A small indoor robot needs 10 of these a year: the upright plate of a trailing arm that carries one drive wheel, its belt and its gearmotor. Measured from the wheel's axle, 75 mm above the floor, it joins a 25 mm pivot tube 182 ahead and 25 below; an axle housing with a 41 mm spigot and four M5 screws on a 27 mm radius; a motor with a 22 mm boss 124 ahead and 9 below, and M6 screws on 28 × 52, which must slide 10 toward the axle and 3 away; a belt guard with M5 screws 155 ahead and 34 behind, both 37 below; and a spring bracket 63 behind, its top 9 below. The wheel may take 650 N, 102 mm outboard of the plate, while the bracket returns 480 N, 17 mm outboard; a caster sweeps the space from 205 ahead, and hands can reach the edges.

The wheel hangs well outboard, so the plate is twisted more than bent. About its mid-plane the torque is 650 × 105 − 480 × 20 = 59 N m. The weakest section clear of housing and tube runs through the motor's slots, where 43 mm of the 79 mm height remains. In 6 mm plate that gives 59,000/(43 × 36/3) = 114 MPa in shear, against about 135 for mild steel at yield; 5 mm would give 165.

Mild steel is laser-cut, because the pivot tube and spring bracket are welded on. The housing's 41 mm hole is bored afterwards, since it locates the axle. The tube's hole is 25.2 for an easy fit before welding.

The motor's boss and four screws get parallel slots, 13 mm between end centres, which cover the whole belt adjustment. The outline is 287 mm long and ends 202 ahead of the axle, short of the caster. Its corners are rounded at 8 mm, and both edges are broken by 0.3 after cutting.

CAD program (FreeCAD, mm):

```python
"""Drive plate. The swing arm, with its origin on the axle: the pivot's tube is welded into its nose, and the spring's seat on its tail.
The motor slides in its slots, and its screws lie outside the belt."""

import math
import FreeCAD as App
import Part
from FreeCAD import Vector

CLEAR = {3: 3.4, 4: 4.5, 5: 5.5, 6: 6.6, 8: 9, 10: 11}
BEARINGS = {6202: (15, 35, 11), 6004: (20, 42, 12), 6005: (25, 47, 12), 6000: (10, 26, 8), 6900: (10, 22, 6)}
CARTRIDGES = {"axle": (6202, 74, 44, 64, 6, 27), "shoulder": (6004, 60, 58, 79, 8, 34.5), "neck": (6005, 46, 64, 88, 6, 38)}
SPIGOT_WALL = 3
DRIVE_T = 6
DRIVE_Y1 = 85
DRIVE_Z0 = 30
DRIVE_Z1 = 109
DRIVE_TAIL_Z = 76
SWING_Y = -182
SWING_Z = 50
SWING_TUBE = (25, 18, 64)
WHEEL_D = 150
AXLE_Z, MOTOR_Z, MOTOR_BOLTS = WHEEL_D / 2, 66, (28, 52)
MOTOR_SLACK, MOTOR_TAKE_UP = 10, 3  # the motor slides toward the axle to let the belt over the flanges, and away to tension it
WHEEL_BELT = (5, 20, 40, 15, 400)
GUARD_CORNER = 8
GUARD_Y0 = -163
GUARD_Y1 = 42
SIDES = (1, -1)


def sin(a): return math.sin(math.radians(a))


def cos(a): return math.cos(math.radians(a))


def ring(count, r, first=0):
    """Points evenly spaced on a circle."""
    return [(r * cos(first + 360 * k / count), r * sin(first + 360 * k / count)) for k in range(count)]


def corners(w, h, x=0, y=0):
    """The four corners of a rectangle."""
    return [(x + a * w / 2, y + b * h / 2) for a in SIDES for b in SIDES]


def holes(d, points):
    """Round holes through the plate."""
    return [Part.makeCylinder(d / 2, DRIVE_T, Vector(x, y, 0)) for x, y in points]


def slot(length, d, x, y):
    """A slot along x through the plate, with its length between the centres of its ends."""
    a, r = length / 2, d / 2
    edges = [
        Part.LineSegment(Vector(x - a, y - r, 0), Vector(x + a, y - r, 0)).toShape(),
        Part.Arc(Vector(x + a, y - r, 0), Vector(x + a + r, y, 0), Vector(x + a, y + r, 0)).toShape(),
        Part.LineSegment(Vector(x + a, y + r, 0), Vector(x - a, y + r, 0)).toShape(),
        Part.Arc(Vector(x - a, y + r, 0), Vector(x - a - r, y, 0), Vector(x - a, y - r, 0)).toShape(),
    ]
    return Part.Face(Part.Wire(edges)).extrude(Vector(0, 0, DRIVE_T))


def belt_radii(belt):
    """The pitch radii of a belt's pulleys."""
    return [belt[0] * teeth / (2 * math.pi) for teeth in belt[1:3]]


def belt_centres(belt):
    small, large = belt_radii(belt)
    free = belt[4] - math.pi * (small + large)
    return (free + math.sqrt(free ** 2 - 8 * (large - small) ** 2)) / 4


MOTOR_Y = -math.sqrt(belt_centres(WHEEL_BELT) ** 2 - (AXLE_Z - MOTOR_Z) ** 2)


def cartridge_pilot(kind):
    """The bored hole in a cartridge's plate."""
    return BEARINGS[CARTRIDGES[kind][0]][1] + 2 * SPIGOT_WALL


def cartridge_bolts(kind):
    return ring(4, CARTRIDGES[kind][5], 45)


GUARD_MIDDLE, GUARD_L = (GUARD_Y0 + GUARD_Y1) / 2, GUARD_Y1 - GUARD_Y0
GUARD_SCREWS = [(s * (GUARD_L / 2 - GUARD_CORNER), GUARD_CORNER) for s in SIDES]
DRIVE_TAPS = cartridge_bolts("axle") + [(GUARD_MIDDLE + x, DRIVE_Z0 - AXLE_Z + y) for x, y in GUARD_SCREWS]

eye = SWING_Z - DRIVE_Z0
outline = [(SWING_Y - eye, DRIVE_Z0), (DRIVE_Y1, DRIVE_Z0), (DRIVE_Y1, DRIVE_TAIL_Z), (GUARD_Y1, DRIVE_Z1), (GUARD_Y0, DRIVE_Z1), (SWING_Y - eye, SWING_Z + eye)]
points = [Vector(y, z - AXLE_Z, 0) for y, z in outline]
plate = Part.Face(Part.makePolygon(points + points[:1])).extrude(Vector(0, 0, DRIVE_T))
plate = plate.makeFillet(GUARD_CORNER, [e for e in plate.Edges if e.BoundBox.ZLength > DRIVE_T / 2])

cuts = holes(SWING_TUBE[0] + 0.2, [(SWING_Y, SWING_Z - AXLE_Z)])
cuts += holes(cartridge_pilot("axle"), [(0, 0)])
cuts += holes(5, DRIVE_TAPS)
motor = (MOTOR_Y + (MOTOR_SLACK - MOTOR_TAKE_UP) / 2, MOTOR_Z - AXLE_Z)
cuts.append(slot(MOTOR_SLACK + MOTOR_TAKE_UP, 23, *motor))
cuts += [slot(MOTOR_SLACK + MOTOR_TAKE_UP, CLEAR[6], x, y) for x, y in corners(*MOTOR_BOLTS, *motor)]

result = plate.cut(cuts)
Part.show(result)
```
